The lower rear of a machine cabinet needs a fixed connection panel. Mains, water, gas and signal lines stay connected to it while the large cover above is taken off.

Datum: middle of the panel's lower edge, x to the machine's right seen from the front, z up, in mm.
- Mains gland M25 at x 380, z 85.
- Water fittings M16 at x -160, -120, -80 and -40, gas fitting M16 at x 200, and a 16 mm signal socket at x 110, all at z 85.
- It lies against a frame tube that covers z 10 to 50, and against two 40 mm posts whose outer faces are at x ±498. The posts have 4 mm corner radii.
- The cover above begins at z 126.
- It must be earthed by its own M5 connection.
- Hoses are pulled and pushed by hand.
- Yearly need: 100.

Lines that stay connected need a panel that never comes off, so I make it a flat strip welded to the posts and the cross tube. It is 1.5 mm steel, laser cut, and powder coated with the frame. The tube and posts behind it take the pull of the hoses, so it needs no bends.

The strip is 980 x 125 mm. Its ends stop 8 mm inside the posts' outer faces, past the 4 mm corner radius, and so lie on flat steel. Its top edge leaves a 1 mm gap to the cover.

The holes are 25.2 mm for the mains gland and 16.2 mm for the six smaller connectors. All of them sit 35 mm above the cross tube, so their lock nuts can turn freely. A 5 mm hole at x 290, z 100 takes a pressed-in earth stud, which is masked before coating to keep its contact bare.

The model, in CadQuery:

```python
"""Rear strip, drawn where it stands in the machine: x from the middle, y from the cabinet's front, z from the floor.

The brief's datum, the middle of the lower edge, lies at z 100 here, and the strip's inner face at y 878.
"""

import cadquery as cq

HALF_W = 500
DESK_D = 880
SKIRT_Z = 100  # lower edge of the skins, top of the castors
TOP_T = 2
SKIN = 1.5
FRAME_X = HALF_W - TOP_T
REAR_Y = DESK_D - TOP_T
STRIP_TOP = 225  # rear connector strip
STRIP_Z = 185
MAINS_AT = (380, STRIP_Z)
FITTINGS = [(x, STRIP_Z) for x in (-160, -120, -80, -40, 200)]  # four for water, one for argon
ALARM_SOCKET = (110, STRIP_Z)  # for the chiller's alarm contact
STUD_D = 5
EARTH_STUD = (290, 200)

strip = (
    cq.Workplane("XZ", origin=(0, REAR_Y, 0))
    .moveTo(0, (SKIRT_Z + STRIP_TOP) / 2)
    .rect(2 * (FRAME_X - 8), STRIP_TOP - SKIRT_Z)
    .extrude(-SKIN)
    .edges("|Y")
    .fillet(2)
    .pushPoints([MAINS_AT])
    .hole(25.2)
    .pushPoints(FITTINGS + [ALARM_SOCKET])
    .hole(16.2)
    .pushPoints([EARTH_STUD])
    .hole(STUD_D)
)

result = strip
```
